A small electric motor bolts with its end against a flat face of a cast gearbox, and water from a hose must not get in (IP65).

All diameters are about the motor's axis. The motor's end plate has a metal land, 57 mm across, that stands on the gearbox. Around the land, plate and steel can lie level with each other, 0.8 mm off the gearbox face. The joint between them is at 60 mm, and the can's outside is 63.5 mm. The joint between plate and can leaks too, so cover it as well. The gearbox face is flat to at least 67 mm. Two bolts, which pass inside the land, pull with about 3 kN each. Grease inside, -25 to 65 °C, 20,000 a year.

There are two leaks to close: the gap under the motor, and the joint between plate and can at 60 mm. One flat ring covers both if it starts inside that joint and runs out past the can.

Its bore is 57.7 mm, about 0.35 mm clear of the land all round, so it can't slip under the metal and tilt the motor. Its outside is 64.5 mm, 0.5 mm beyond the can, so the can's whole end presses on rubber even if the ring lies a little off centre.

The land fixes the gap at 0.8 mm. Rubber 1 mm thick is squeezed by 20 per cent, and the bolts can't crush it further. NBR resists the grease. The ring is cut from sheet on a steel-rule die.

The model, in FreeCAD:

```python
"""Motor gasket. A ring under the can's end; the motor plate's land stands on the housing inside it and sets the squeeze."""

import FreeCAD as App
import Part
from FreeCAD import Vector

GASKET = 1
CAN_D = 63.5
MOTOR_LAND = 57

bore = MOTOR_LAND + 0.7
outside = CAN_D + 1
length = GASKET

piece = Part.makeCylinder(outside / 2, length).cut(Part.makeCylinder(bore / 2, length))

result = piece
Part.show(result)
```
